Half of a hand-held generator's see-through case, grip and lamp guard. In mm, x from the nose face, z from the crank axis, in the seam.

- Other half: lip 1 thick, 1.2 high, 1.2 inside the skin.
- Five 2.6 thread-forming screws, reaching 9.8 past the seam, at (x, z) 13, 0; 87, ±14; 54.5, −33.5; 54.5, −69.5.
- Motor: 24.4 across, x 21.2 to 52; rear boss 6.4 x 2.2. Front spigot 10, flats 8.4 top and bottom, to x 56.3.
- Axle 2 x 22 from x 56.7, z −19; wheel 33.4 across.
- Bearings 8 across at x 78.5 and 94.6; collars 2.2 thick, 9 high.
- Lamp seat, z 7: neck 12.8, top and bottom keys 3 wide, 14 across.
- Terminal: 4 square, z −10, 9 from seam.

Loads: 310 N at the rear bearing, 60 N at the axle, 0.75 m falls. 50,000 a year.

The case must be clear and survive falls, so I choose polycarbonate over the more brittle acrylic. It is injection moulded in a polished tool, with a 2.2 mm wall and ribs drafted 0.6°.

The notched ribs open toward the seam, so motor, axle and bearings drop in sideways. Their seats follow the parts: 6.5 mm for the motor's boss, 2.05 mm for the axle, 8.05 mm for the bearings. Slots 2.45 mm wide hold the bearing collars. The grip is thickest at the top, where the 33.4 mm wheel turns.

The screw bosses are 6.4 mm across with 2.3 mm pilots, which leaves about 2 mm of plastic, close to the wall. The first millimetre of each pilot is 2.8 mm wide to start the screw. A rebate takes the other half's lip with 0.15 mm free toward the skin. The terminal's 4.15 mm square hole lies across the mould's pull, so a side pin forms it.

The part in CadQuery (millimetres):

```python
"""Near shell."""

from math import cos, radians, sin, tan
import cadquery as cq

DRAFT, FULL_DRAFT = 0.6, 1
SLOPE = tan(radians(DRAFT))
RUN = 0.2
SLIP = 0.1
END_GAP = 0.15  # beside a face that must not bind
AXIS_Z = 83
CASE_L, CROWN_R, BELLY_R, WALL = 98, 305, 24.6, 2.2
EDGE_R, INNER_EDGE_R = 2, 0.6
GRIP_X, GRIP_W, GRIP_TAPER, GRIP_TOP, GRIP_R, BLEND_R = 54.5, 33.4, 2.4, -5, 3.5, 12
GRIP_T, GRIP_FLARE = 43.4, 4.9  # thickest at the top, to clear the stepped gear
LIP_T, LIP_H = 1, 1.2  # the lip that locates the shells
LAMP_Z, GUARD_L, GUARD_ROOT_R, GUARD_MOUTH_R, GUARD_WALL = 7, 15, 12, 12.7, 1.7
POST_Y, POST_Z = 9, -10
BOSSES = [(13, 0), (87, 14), (87, -14), (GRIP_X, -33.5), (GRIP_X, -69.5)]
CASE_SCREW_D = 2.6
NEAR_BOSS_D, PILOT_D, PILOT_LEAD, PILOT_DEPTHS = 6.4, 2.3, 1, [20.5, 14.5, 14.5, 16.5, 14]
MOTOR_X = 52
MOTOR_D = 24.4
MOTOR_L = 30.8
MOTOR_REAR = MOTOR_X - MOTOR_L
MOTOR_BOSS_D = 6.4
SPACER_T = 2
SPIGOT_D = 10
SPIGOT_FLATS = 8.4
GEAR_MODULE, STEP_WHEEL_TEETH, MOTOR_PINION_TEETH = 0.5, 65, 11
AXLE_Z = -GEAR_MODULE * (STEP_WHEEL_TEETH + MOTOR_PINION_TEETH) / 2
PINION_X = 57.2
STEP_X = 61.6
STEP_L = 11.6
SHIM_T, SHIM_GAP = 0.3, 0.25  # a steel washer at each end of the stepped gear
AXLE_D, AXLE_L = 2, 22
GEAR_X = 66.8
GEAR_HUB_L = 5.8
BEARING_D = 8
BEARING_L = 7.6
COLLAR_T = 2.2
COLLAR_H = 9
SLOT_W = COLLAR_T + SLIP + END_GAP
WASHER_X, WASHER_T = GEAR_X + GEAR_HUB_L, 1
BEARING_XS = [WASHER_X + 2 * WASHER_T + SLIP + BEARING_L / 2, CASE_L - WALL - SLOT_W / 2]
SEAT_D = 14
SEAT_NECK_D = 12.8
SEAT_KEY_W = 3
POST_D = 4
POST_NECK_D = 5.1
BULKHEAD_X = MOTOR_X + SPACER_T + 2 * END_GAP
AXLE_X, MOUNT_X = BULKHEAD_X + WALL + RUN, STEP_X - SHIM_T - SHIM_GAP - WALL
CRADLE_H, SEAT_H, MOUNT_H, WEB_T = 7.8, 8.5, 4, 1.4
RIBS = [
    (MOTOR_REAR - RUN - WALL, -CRADLE_H, CRADLE_H),  # motor cradle
    (BULKHEAD_X, -BELLY_R, BELLY_R),  # bulkhead
    (MOUNT_X, AXLE_Z - MOUNT_H, AXLE_Z + MOUNT_H),  # front axle seat
    (STEP_X + STEP_L + SHIM_T + SHIM_GAP, -BELLY_R, AXLE_Z + MOUNT_H + 0.5),  # rear axle seat
    (AXLE_X + AXLE_L + RUN, -BELLY_R, AXLE_Z + MOUNT_H / 2),  # axle stop
    (BEARING_XS[0] + SLOT_W / 2, -SEAT_H, SEAT_H),  # bearing seats
    *[(x - SLOT_W / 2 - WALL, -SEAT_H, SEAT_H) for x in BEARING_XS],
]
WEBS = [(x, side * (COLLAR_H + RUN + WEB_T) / 2) for x in BEARING_XS for side in (1, -1)]
WEBS += [((BULKHEAD_X + WALL + MOUNT_X) / 2, AXLE_Z + side * (MOUNT_H - WEB_T / 2)) for side in (1, -1)]


def drafted(place, d, depth, angle=DRAFT):
    """A round boss or core, d across at the seam, that narrows by the draft (or grows, if negative)."""
    x, z = place
    far_r = d / 2 - depth * tan(radians(angle))
    return cq.Solid.makeCone(d / 2, far_r, depth, cq.Vector(x, 0, z), cq.Vector(0, -1, 0))


def rod(d, z, x0, x1):
    return cq.Workplane("YZ", origin=(x0, 0, z)).circle(d / 2).extrude(x1 - x0)


def flared(x, z, length, height):
    """A rib that thickens by the draft from its plan at the seam."""
    grow = 2 * BELLY_R * SLOPE
    return (
        cq.Workplane("ZX", origin=(x, -BELLY_R, z))
        .rect(height + grow, length + grow)
        .extrude(BELLY_R, taper=DRAFT)
    )


def case_form(inset):
    """Half of barrel and grip, on the -y side, so far inside the outer skin.
    Both are drawn oversize by the blend radius; offsetting them back blends them."""
    foot, high = -AXIS_Z - BLEND_R, AXIS_Z + BLEND_R + GRIP_TOP
    deep = BELLY_R + BLEND_R
    foot_w = GRIP_W / 2 + BLEND_R
    top_w = foot_w - high * tan(radians(GRIP_TAPER))
    top_t = GRIP_T / 2 + BLEND_R
    foot_t = top_t - 2 * AXIS_Z * tan(radians(GRIP_FLARE))
    thickness = (
        cq.Workplane("YZ")
        .polyline([(-foot_t, -2 * AXIS_Z), (foot_t, -2 * AXIS_Z), (top_t, 0), (-top_t, 0)])
        .close()
        .extrude(CASE_L)
    )
    grip = (
        cq.Workplane("XZ", origin=(GRIP_X, deep, 0))
        .polyline([(-foot_w, foot), (foot_w, foot), (top_w, GRIP_TOP), (-top_w, GRIP_TOP)])
        .close()
        .offset2D(deep * tan(radians(FULL_DRAFT)), "intersection")
        .extrude(2 * deep, taper=FULL_DRAFT)
        .intersect(thickness)
        .edges()
        .filter(lambda e: e.Length() > 0.9 * high)
        .fillet(GRIP_R + BLEND_R)
    )

    crown_r = CROWN_R + BLEND_R
    reach = crown_r * sin(radians(12))
    end_z = BELLY_R - CROWN_R + crown_r * cos(radians(12))
    barrel = (
        cq.Workplane("XZ")
        .moveTo(CASE_L / 2 + reach, end_z)
        .threePointArc((CASE_L / 2, deep), (CASE_L / 2 - reach, end_z))
        .lineTo(CASE_L / 2 - reach, 0)
        .lineTo(CASE_L / 2 + reach, 0)
        .close()
        .revolve(360, (0, 0, 0), (1, 0, 0))
    )
    skins = grip.union(barrel).solids().shell(-BLEND_R - inset).shells().vals()
    blended = cq.Solid.makeSolid(min(skins, key=lambda skin: skin.Area()))

    lean = 2 * BELLY_R * SLOPE
    half = (
        cq.Workplane("XY")
        .polyline(
            [
                (inset, 0),
                (CASE_L - inset, 0),
                (CASE_L - inset - lean, -2 * BELLY_R),
                (inset + lean, -2 * BELLY_R),
            ]
        )
        .close()
        .extrude(2 * AXIS_Z, both=True)
    )
    return (
        cq.Workplane(obj=blended)
        .intersect(half)
        .faces("<X or >X or <Z")
        .edges()
        .filter(lambda e: e.Center().y < -SLIP)
        .fillet(INNER_EDGE_R if inset else EDGE_R)
    )


def seam_band(play):
    """The lip round the inside of the seam; with play, the rebate that takes it."""
    outlines = [case_form(inset).faces(">Y").wires().val() for inset in (WALL - LIP_T - play, WALL + play)]
    height = LIP_H + 2 * play
    band = cq.Workplane("XZ").newObject(outlines).toPending().extrude(height)
    # gaps for the lamp seat and the bearing
    gaps = (
        cq.Workplane("XZ", origin=(0, 1, 0))
        .pushPoints([(0, LAMP_Z), (CASE_L, 0)])
        .rect(4 * WALL, SEAT_D + WALL - 2 * play)
        .extrude(height + 2)
    )
    return band.cut(gaps)


def half_shell(boss_d):
    """The wall, bulb guard, ribs, bosses, seats and the post hole."""
    ribs = cq.Workplane("XY")
    for x, low, high in RIBS:
        ribs = ribs.union(flared(x + WALL / 2, (low + high) / 2, WALL, high - low))
    for x, z in WEBS:
        ribs = ribs.union(flared(x, z, 2 * WALL, WEB_T))
    room = case_form(WALL).cut(ribs)
    for place in BOSSES:
        room = room.cut(drafted(place, boss_d, BELLY_R, -DRAFT))

    outside = [(-GUARD_L, GUARD_MOUTH_R), (0, GUARD_ROOT_R), (WALL / 2, GUARD_ROOT_R)]
    mouth = (
        cq.Workplane("XY")
        .polyline(
            [
                (-GUARD_L - GUARD_L * SLOPE, GUARD_L),
                (-GUARD_L + GUARD_L * SLOPE, -GUARD_L),
                (-2 * GUARD_L, -GUARD_L),
                (-2 * GUARD_L, GUARD_L),
            ]
        )
        .close()
        .extrude(2 * GUARD_L, both=True)
    )
    guard = (
        cq.Workplane("XZ", origin=(0, 0, LAMP_Z))
        .polyline([(x, r - GUARD_WALL) for x, r in outside] + outside[::-1])
        .close()
        .revolve(180, (0, 0, 0), (1, 0, 0))
        .cut(mouth)
    )

    lamp_plane = cq.Workplane("YZ", origin=(0, 0, LAMP_Z))
    lamp_neck = lamp_plane.circle((SEAT_NECK_D + END_GAP) / 2).extrude(WALL + 1, both=True)
    lamp_key = (
        cq.Workplane("YZ", origin=(0, 0, LAMP_Z))
        .rect(SEAT_KEY_W + END_GAP, SEAT_D + RUN)
        .extrude(WALL + 1, both=True)
    )

    # the square under a post's head
    post_square = (
        cq.Workplane("YZ", origin=(0, -POST_Y, POST_Z))
        .rect(POST_D + END_GAP, POST_D + END_GAP)
        .extrude(WALL + 1, both=True)
    )
    post_hole = (
        cq.Workplane("YZ", origin=(0, -POST_Y, POST_Z))
        .circle((POST_NECK_D + END_GAP) / 2)
        .extrude(WALL + 1, both=True)
        .intersect(post_square)
    )

    spigot_flats = (
        cq.Workplane("YZ", origin=(MOTOR_X, 0, 0))
        .rect(MOTOR_D, SPIGOT_FLATS + SLIP / 2)
        .extrude(PINION_X - MOTOR_X)
    )
    spigot = rod(SPIGOT_D + SLIP, 0, MOTOR_X, PINION_X).intersect(spigot_flats)

    shell = (
        case_form(0)
        .union(guard)
        .cut(room)
        .cut(lamp_neck.union(lamp_key))
        .cut(post_hole)
        .cut(spigot)
    )
    for z, d, x0, x1 in [
        (0, MOTOR_BOSS_D + SLIP, MOTOR_REAR - WALL - 1, MOTOR_REAR),
        (AXLE_Z, AXLE_D + SLIP / 2, AXLE_X, AXLE_X + AXLE_L),
        (0, BEARING_D + SLIP / 2, WASHER_X, CASE_L + 1),
    ]:
        shell = shell.cut(rod(d, z, x0, x1))
    return shell


shell = half_shell(NEAR_BOSS_D)
for place, depth in zip(BOSSES, PILOT_DEPTHS):
    shell = shell.cut(drafted(place, PILOT_D, depth))
leads = cq.Workplane("XZ").pushPoints(BOSSES).circle((CASE_SCREW_D + RUN) / 2).extrude(PILOT_LEAD)
shell = shell.cut(leads).cut(seam_band(END_GAP))

result = shell
```
